The palm plate leads a glove's closing wires from the wrist to two fingers and joins three bands. Design it for 100 gloves a year, worn on bare, sweating hands.

Datum: the return bobbin's axis at the wrist; x toward the fingers, y toward the thumb, z outward from the rear strap. The glove is for a right hand, so these axes are a left-handed set.
- Bands under it: rear strap x -5 to 15, z = 0; front strap x 29 to 49, z = 4; hand band round x = 92, z = -2.
- A metal anchor holds the bobbin: x -5 to 14, y ±9, z 0 to 5.1. It must be embedded, with its 2.8 mm slot open to the rear.
- Two 2.6 mm sheaths enter from the rear at y ±6.5, z = 2.9.
- Four etched PTFE tubes, 1.5 mm outside, leave the anchor's front at y ±2.5 and ±6.5. They end at x 106 to 110, at y = 36, 20, 15 and 0.

The anchor is thrust forward with up to 400 N, shared with the rear strap.

This piece has to follow the palm yet keep four tubes on their courses, so I cast it in silicone round the tubes and the anchor. The anchor is primed all over first, since silicone doesn't bond to bare metal. The sheet is 2.5 mm thick and steps in height to lie on all three bands.

Each tube runs in a 3.2 mm round rib, which leaves 0.85 mm of silicone round it. Ties 1.8 mm wide join the ribs, and a 2 mm bead edges the thumb side.

The outline is about 43 mm wide at the fingers, to reach the outer tubes, and 20.4 mm at the wrist. That leaves 1.2 mm on each side of the anchor. The wrist end thickens to 6 mm, which covers the anchor by 0.9 mm. A slot stays open behind the bobbin, so the wire's loop moves without rubbing on silicone.

The mould's pins, which hold the tubes in place during casting, leave pits at five places along each tube, 1.3 mm wide from outside and 2.4 mm from the skin side. They reach the tube, so the 0.85 mm of silicone is missing there. Those that no band covers are to be filled with silicone after casting, or sweat gathers in them. The bond to the rear strap shares the 400 N, but both pieces are soft, so creep is to be tested.

CAD program (CadQuery, mm):

```python
"""Palm plate of a right-hand glove.

Origin in the wrist: fingers toward -x, thumb toward +y, outward from the palm +z.
The brief's datum lies at (32, -4.5, 20) here, and its x runs the other way.
"""

import math
import cadquery as cq

WIRE_D = 0.53
LINER_D = 1.5
STOP_FLOOR = 1.2
STOP_BORE = 2.65
PLATE_T, RIB_D, RIB_Z, PLATE_END = 2.5, 3.2, 2.9, 39
PAD_X = 18
STOP_X = 20
BLOCK_X, BLOCK_T, PALM_CORNER = 15.5, 6, 2.5  # the palm plate's thick end, and its front corners
RIM_D, RIM_X = 2, (-73, -24)  # the bead along its thumb side, which ends close beside the first rib
CRADLE_D, PIN_MARK_D = 2.4, 1.3  # what the pins that hold a liner in the mould leave, under it and over it
CLEVIS_AT, CLEVIS_X = (32, -4.5), (-14, -5.5, 5)  # the bobbin's axis; from there, the anchor's front, the foot of its slot, and its rear
CLEVIS_W, CLEVIS_H, CLEVIS_R, CLEVIS_SLOT, CLEVIS_ROOF_W, CLEVIS_ROOT_R = 18, 5.1, 1.5, 2.8, 7, 2.5
SHEATH_PITCH = 13
SPLAY = 8
BOBBIN_ROOT = 8.4
BOBBIN_WIRE_R = (BOBBIN_ROOT + WIRE_D) / 2
SPLAYED = {side: [(CLEVIS_AT[0] + x, CLEVIS_AT[1] + side * (BOBBIN_WIRE_R + x * math.sin(math.radians(SPLAY))) / math.cos(math.radians(SPLAY)))
                  for x in (CLEVIS_X[0] - 4, *CLEVIS_X[:2])] for side in (1, -1)}
SEATED = {side: [(x, CLEVIS_AT[1] + side * SHEATH_PITCH / 2) for x in (PAD_X, STOP_X)] for side in (1, -1)}
PALM_RISE = [(-84, 15.5), (-68, 18), (-52, 18), (-18, 24), (3, 24), (15, 20), (42, 20)]
PALM_EDGES = ([(-76.5, 35), (-70, 34), (-60, 27.5), (-39, 14), (-17, 6.2), (4, 5.3), (BLOCK_X, 5.7)],
              [(-72, -8), (-64, -8), (-54, -7), (-39, -11), (-19, -16), (-8, -15), (BLOCK_X, -14.7)])
PALM_CHANNELS = [[(-78, 31.6), (-60, 21.5), (-39, 9.5), (-26, 4), (-15, 2), (3, 1.4), *SEATED[1]],
                 [(-76.2, 15.4), (-60, 12.5), (-39, 4.3), (-15, -2.3), (3, -2.9), *SPLAYED[1]],
                 [(-75.7, 10.4), (-60, 8), (-39, -0.2), (-15, -6.6), (3, -7.2), *SPLAYED[-1]],
                 [(-74.2, -4.4), (-60, -1.3), (-50, -1.6), (-34, -6.2), (-15, -10.9), (3, -11.5), *SEATED[-1]]]
PALM_TIES = (-68, -59, -41, -17)
TIE_W = 1.8
PALM_PROPS = (*PALM_TIES, 1)


def smooth(rows, x):
    """The value at x on a curve that passes through the rows (x, value) and never overshoots them."""
    rates = [(b[1] - a[1]) / (b[0] - a[0]) for a, b in zip(rows, rows[1:])]
    slopes = [rates[0], *(2 * p * q / (p + q) if p * q > 0 else 0 for p, q in zip(rates, rates[1:])), rates[-1]]
    k = min(max(sum(r[0] <= x for r in rows) - 1, 0), len(rates) - 1)
    h = rows[k + 1][0] - rows[k][0]
    t = (x - rows[k][0]) / h
    return (1 + 2 * t) * (1 - t) ** 2 * rows[k][1] + t * t * (3 - 2 * t) * rows[k + 1][1] + h * t * (1 - t) * ((1 - t) * slopes[k] - t * slopes[k + 1])


def spaced(a, b, count):
    return [a + (b - a) * k / (count - 1) for k in range(count)]


def root(function):
    """Where between 0 and 1 a function rises through zero."""
    low, high = 0.0, 1.0
    for _ in range(40):
        middle = (low + high) / 2
        if function(middle) < 0:
            low = middle
        else:
            high = middle
    return (low + high) / 2


def crossing(path, x):
    """How far along a curve that runs toward +x, from 0 to 1, it reaches x."""
    return root(lambda t: path.positionAt(t).x - x)


def tube(path, d):
    """A round rod along a curve that never runs upright."""
    sections = []
    for t in spaced(0, 1, 36):
        along = path.tangentAt(t)
        down = along.cross(cq.Vector(0, 0, -1)).cross(along)
        plane = cq.Plane(origin=path.positionAt(t), xDir=down, normal=along)
        sections.append(cq.Workplane(plane).circle(d / 2).val())
    return cq.Solid.makeLoft(sections)


def rise(rows, x):
    """The height of a plate's skin side: level runs, and S curves between them."""
    k = min(max(sum(r[0] <= x for r in rows) - 1, 0), len(rows) - 2)
    t = (x - rows[k][0]) / (rows[k + 1][0] - rows[k][0])
    return rows[k][1] + (rows[k + 1][1] - rows[k][1]) * t * t * (3 - 2 * t)


def layer(rows, lift):
    """All that lies between a plate's skin side and the same surface lift higher."""
    upper = [(x, z + lift) for x, z in rows]
    section = cq.Workplane("XZ").moveTo(*upper[0])
    for run in (upper, rows[::-1]):
        if run is not upper:
            section = section.lineTo(*run[0])
        for (xa, za), (xb, zb) in zip(run, run[1:]):
            third = (xb - xa) / 3
            if za == zb:
                section = section.lineTo(xb, zb)
            else:
                section = section.bezier([(xa + third, za), (xb - third, zb), (xb, zb)], includeCurrent=True)
    return section.close().extrude(70, both=True)


def channel(points, beyond=0):
    """A liner's curve in the plate."""
    xs = spaced(points[0][0] - beyond, points[-1][0] + beyond, 32)
    spots = [cq.Vector(x, smooth(points, x), rise(PALM_RISE, x) + RIB_Z) for x in xs]
    return cq.Edge.makeSpline(spots, [(spots[1] - spots[0]).normalized(), (cq.Vector(*points[-1]) - cq.Vector(*points[-2])).normalized()])


def props(paths, xs):
    """The mould's pins at each liner: a cradle from the skin side, and a pin from outside."""
    places = [path.positionAt(crossing(path, x)) for path in paths for x in xs]
    upward = (True, True, False)
    cradles = cq.Workplane(origin=(0, 0, -RIB_Z - 1)).pushPoints(places).cylinder(RIB_Z + 0.7, CRADLE_D / 2, centered=upward)
    pins = cq.Workplane().pushPoints(places).cylinder(RIB_D, PIN_MARK_D / 2, centered=upward)
    return cradles, pins


CLEVIS = (*CLEVIS_AT, rise(PALM_RISE, PLATE_END))
CLEVIS_FLOOR = RIB_Z - CLEVIS_SLOT / 2
SEAT_X = STOP_X + STOP_FLOOR - CLEVIS_AT[0]


def anchor_room():
    """What the anchor takes up in the plate, with its holes closed by the liners and the mould's core.

    A bar across the plate, a floor behind it, and a narrow roof over the bobbin.
    """
    front, foot, rear = CLEVIS_X
    slot = (
        cq.Workplane(origin=(foot, 0, CLEVIS_FLOOR))
        .box(2 * (rear - foot), 2 * CLEVIS_W, CLEVIS_SLOT, centered=(False, True, False))
    )
    roof_sides = (
        cq.Workplane(origin=(foot + CLEVIS_W / 2, 0, RIB_Z))
        .pushPoints([(0, side * (CLEVIS_ROOF_W + CLEVIS_W) / 2) for side in (1, -1)])
        .box(CLEVIS_W, CLEVIS_W, CLEVIS_H, centered=(True, True, False))
        .edges("|Z").fillet(CLEVIS_ROOT_R)
    )
    return (
        cq.Workplane(origin=((front + rear) / 2, 0, 0))
        .box(rear - front, CLEVIS_W, CLEVIS_H, centered=(True, True, False))
        .edges("|Z").fillet(CLEVIS_R)
        .cut(slot)
        .cut(roof_sides)
        .translate(CLEVIS)
    )


def bobbin_room(beyond):
    """The anchor's slot is kept free of silicone, and opens to the rear. The two sheaths lie in its sides, and keep the wire in the bobbin's groove."""
    foot = CLEVIS_X[1]
    sheaths = (
        cq.Workplane("YZ", origin=(SEAT_X, 0, RIB_Z))
        .pushPoints([(side * SHEATH_PITCH / 2, 0) for side in (1, -1)])
        .circle(STOP_BORE / 2)
        .extrude(foot - SEAT_X)
    )
    return (
        cq.Workplane(origin=(foot, 0, RIB_Z))
        .box(PLATE_END - CLEVIS_AT[0] - foot + beyond, SHEATH_PITCH + CLEVIS_SLOT, CLEVIS_SLOT, centered=(False, True, True))
        .union(sheaths)
        .translate(CLEVIS)
    )


def palm_channels():
    return [channel(points) for points in PALM_CHANNELS]


def palm_edge(points):
    """A side of the plate, as a curve whose parameter runs from 0 to 1."""
    chords = [math.dist(a, b) for a, b in zip(points, points[1:])]
    parameters = [sum(chords[:k]) / sum(chords) for k in range(len(points))]
    return cq.Edge.makeSpline([cq.Vector(*p) for p in points], parameters=parameters)


def palm_rim():
    edge = palm_edge(PALM_EDGES[0])
    ends = [crossing(edge, x) for x in RIM_X]
    spots = [edge.positionAt(t) + edge.tangentAt(t).cross(cq.Vector(0, 0, 1)) * (RIM_D / 2 + 0.2) for t in spaced(*ends, 16)]
    return cq.Edge.makeSpline([p + cq.Vector(0, 0, rise(PALM_RISE, p.x) + PLATE_T - 0.1) for p in spots])


def rounded_side(edge, rearward, turn):
    """A side of the plate behind its front corner, and the arc that rounds this corner.

    rearward is square to the front; turn is 1 if the plate lies to the left of the edge, and -1 if to the right.
    """
    def centre(t):
        inward = cq.Vector(0, 0, turn).cross(edge.tangentAt(t, mode="parameter"))
        return edge.positionAt(t, mode="parameter") + inward * PALM_CORNER

    corner = edge.startPoint()
    t = root(lambda t: (centre(t) - corner).dot(rearward) - PALM_CORNER)
    middle = centre(t)
    on_side = edge.positionAt(t, mode="parameter")
    on_front = middle - rearward * PALM_CORNER
    outward = ((on_side - middle) + (on_front - middle)).normalized()
    return edge.trim(t, 1), cq.Edge.makeThreePointArc(on_side, middle + outward * PALM_CORNER, on_front)


def palm_blank():
    """The plate's outline, as a tall block."""
    thumb_side, far_side = PALM_EDGES
    front = cq.Vector(*far_side[0]) - cq.Vector(*thumb_side[0])
    rearward = cq.Vector(0, 0, 1).cross(front).normalized()
    thumb, thumb_corner = rounded_side(palm_edge(thumb_side), rearward, -1)
    far, far_corner = rounded_side(palm_edge(far_side), rearward, 1)
    rear = [far.endPoint(), cq.Vector(PLATE_END, far_side[-1][1]), cq.Vector(PLATE_END, thumb_side[-1][1]), thumb.endPoint()]
    outline = cq.Wire.assembleEdges([
        far,
        *(cq.Edge.makeLine(a, b) for a, b in zip(rear, rear[1:])),
        thumb,
        thumb_corner,
        cq.Edge.makeLine(thumb_corner.endPoint(), far_corner.endPoint()),
        far_corner,
    ])
    return cq.Workplane().add(outline).toPending().extrude(40)


def palm_plate_form():
    """The plate with its ribs, bead, ties, thick end and pin marks, before the liners and the anchor take their room."""
    thumb_side, far_side = PALM_EDGES
    block = (
        cq.Workplane(origin=(BLOCK_X, far_side[-1][1], rise(PALM_RISE, PLATE_END) + 1))
        .box(PLATE_END - BLOCK_X, thumb_side[-1][1] - far_side[-1][1], BLOCK_T - 1, centered=False)
        .faces(">Z").edges().fillet(1)
    )

    plate = layer(PALM_RISE, PLATE_T)
    for points in PALM_CHANNELS:
        plate = plate.union(tube(channel(points, 2), RIB_D))
    plate = plate.intersect(palm_blank()).union(block).union(tube(palm_rim(), RIM_D))
    for x in PALM_TIES:
        ys = [smooth(points, x) for points in PALM_CHANNELS]
        for y0, y1 in ((ys[3], ys[0]),) if x > -50 else ((ys[0] - 3, ys[0] + 3), (ys[2] - 2.6, ys[1] + 2.6), (ys[3] - 3, ys[3] + 3)):
            tie = (
                cq.Workplane(origin=(x, (y0 + y1) / 2, rise(PALM_RISE, x) + 1))
                .box(TIE_W, y1 - y0, RIB_Z, centered=(True, True, False))
            )
            plate = plate.union(tie)
    for pins in props(palm_channels(), PALM_PROPS):
        plate = plate.cut(pins)
    return plate


plate = palm_plate_form().cut(anchor_room()).cut(bobbin_room(1))
for path in palm_channels():
    plate = plate.cut(tube(path, LINER_D))

result = plate
```
